Please design the block that holds one end of a ball joint's pin between two steel plates. Two blocks face each other across the ball, and each machine has three such joints: 72 blocks a year.

Measured from the ball's centre, with y along the pin and z up:
- The pin is 16 mm in diameter and 70 long, centred on the ball.
- The ball's sleeves end at y = ±23.5. The blocks must stop them there, and no nearer, because the joint leans 22°.
- The plates' inner faces are 50.8 mm apart. Beside the ball they cover about z = −32 to +28, out to y = 62.
- M8 bolts cross both plates at y = 36, z = ±18, and at y = 49, z = 0.

The joint carries 4.3 kN at worst, half on each block. The pin must not creep out in service.

The gap between the plates is a stock bar width. I therefore saw the block from 50.8 × 38.1 mm aluminium flat bar, 54 mm long, and leave its outer faces as they come. Only holes remain to be made.

The pin's seat is reamed 16 mm and blind, 12 mm deep. The pin enters by (70 − 47) / 2 = 11.5 mm, so two facing blocks shut it in without a clip. The pressure is 2,150 N / (16 × 11.5) = 11.7 MPa, which is low for 6061-T6.

Three 9 mm holes cross the block for the M8 bolts. The upper and lower ones leave 5.5 mm of metal to the pin's seat. The third lies 9 mm behind the seat's end. Three bolts in a triangle also keep the block from turning when the pin pulls off-centre. A small countersink leads the pin in.

The part in CadQuery (millimetres):

```python
"""Ball block. Holds one end of the ball joint's pin between the two steel plates.

Here z runs along the pin toward the ball, and x points up. z = 0 is the face that stops the ball's sleeve, 23.5 from the ball's centre.
"""

import cadquery as cq

EDGE = 0.5
LINK_GAP = 50.8
BALL_WIDTH, BALL_PIN_D, BALL_PIN_LENGTH = 47, 16, 70  # the blocks stand far enough apart for the rod end's shank to lean 22 degrees
BALL_SEAT = (BALL_PIN_LENGTH - BALL_WIDTH) / 2 + 0.5
BLOCK_W, BLOCK_H, BLOCK_BOLTS = 38.1, 54, ((36, -18), (49, 0), (36, 18))
CLEAR = {3: 3.4, 4: 4.5, 5: 5.5, 6: 6.6, 8: 9, 10: 11, 12: 13.5, 16: 17, 20: 21}

block = (
    cq.Workplane("XY", origin=(0, 0, -BLOCK_W))
    .box(BLOCK_H, LINK_GAP, BLOCK_W, centered=(True, True, False))
    .faces(">Z")
    .workplane()
    .cskHole(BALL_PIN_D, BALL_PIN_D + 2 * EDGE, 90, depth=BALL_SEAT)
)
bolts = (
    cq.Workplane("XZ")
    .pushPoints([(z, BALL_WIDTH / 2 - y) for y, z in BLOCK_BOLTS])
    .circle(CLEAR[8] / 2)
    .extrude(LINK_GAP, both=True)
)

result = block.cut(bolts)
```
